- A short mast lifts a satellite receiver with compass, 45 g, above the batteries of an octocopter. This part ends the mast, and the same part serves top and bottom.
- Mast: tube 16 mm outside, 14 mm bore, 52 mm long, square to the mounting face.
- Mounting face: flat, with three M3 threads on a 24 mm circle about the mast's axis. The pattern is the same on the frame and under the receiver.
- M3 button heads, 5.7 mm across, must sit flat beside the tube and be reached with a straight key.
- Rotors and blades shake the frame at 40 to 127 Hz; the mast must stay stiff and must not work loose.
- Under a cover, dry. No lead passes through the mast.
- 60 a year.

This is a round part with a flat face square to a spigot, so it is turned from 6061-T6 bar, spigot first, and the three holes are drilled in a jig.

The spigot is 13.7 mm across, which leaves 0.15 mm of adhesive all round in the 14 mm bore. It enters the tube by 15 mm, about one diameter, so the glued joint holds the mast straight and doesn't rock. A 0.5 mm chamfer starts it without scraping the adhesive off.

The flange is 32 mm across and 2 mm thick. On the 24 mm circle each screw head then clears the tube by 1.15 mm and stays the same distance inside the rim. The holes are 3.4 mm. Both flanges are screwed down, one to the frame and one to the receiver, before the mast is glued between them. Afterwards they stand 52 mm apart, each over the other's screws, and only an angled key gets in.

A 10 mm bore right through leaves 1.85 mm of spigot wall. It saves weight.

CAD program (build123d, mm):

```python
"""Mast flange."""

import math
from build123d import *

GLUE = 0.15
SKID_WALL = 1
SKID_D = 16
MAST_FLANGE_D = 32
MAST_FLANGE_T = 2
MAST_LAP = 15
MAST_PCD = 24
MAST_BORE = 10
CLEAR = {3: 3.4, 4: 4.5}


def sin(angle):
    return math.sin(math.radians(angle))


def cos(angle):
    return math.cos(math.radians(angle))


def polar(r, angle):
    return r * cos(angle), r * sin(angle)


MAST_SCREWS = [polar(MAST_PCD / 2, 120 * k) for k in range(3)]


def outline(rows, plane=Plane.XY):
    """A sketch through corners (u, v) or (u, v, corner radius)."""
    with BuildSketch() as sketch:
        Polygon(*[r[:2] for r in rows], align=None)
        for r in rows:
            if len(r) > 2:
                fillet(sketch.vertices().sort_by_distance(r[:2])[0], r[2])
    return plane * sketch.sketch


def turned(outside, inside):
    """The half section of a round piece, from its outer and inner contour, both running up z."""
    return outline(outside + inside[::-1], Plane.XZ)


MAST_SPIGOT_R = SKID_D / 2 - SKID_WALL - GLUE
MAST_FLANGE_OUT = [(MAST_FLANGE_D / 2, 0), (MAST_FLANGE_D / 2, MAST_FLANGE_T), (MAST_SPIGOT_R, MAST_FLANGE_T),
                   (MAST_SPIGOT_R, MAST_FLANGE_T + MAST_LAP - 0.5), (MAST_SPIGOT_R - 0.5, MAST_FLANGE_T + MAST_LAP)]
MAST_FLANGE_IN = [(MAST_BORE / 2, 0), (MAST_BORE / 2, MAST_FLANGE_T + MAST_LAP)]

with BuildPart() as flange:
    revolve(turned(MAST_FLANGE_OUT, MAST_FLANGE_IN), Axis.Z)
    with Locations(*MAST_SCREWS):
        Hole(CLEAR[3] / 2)

result = flange.part
```
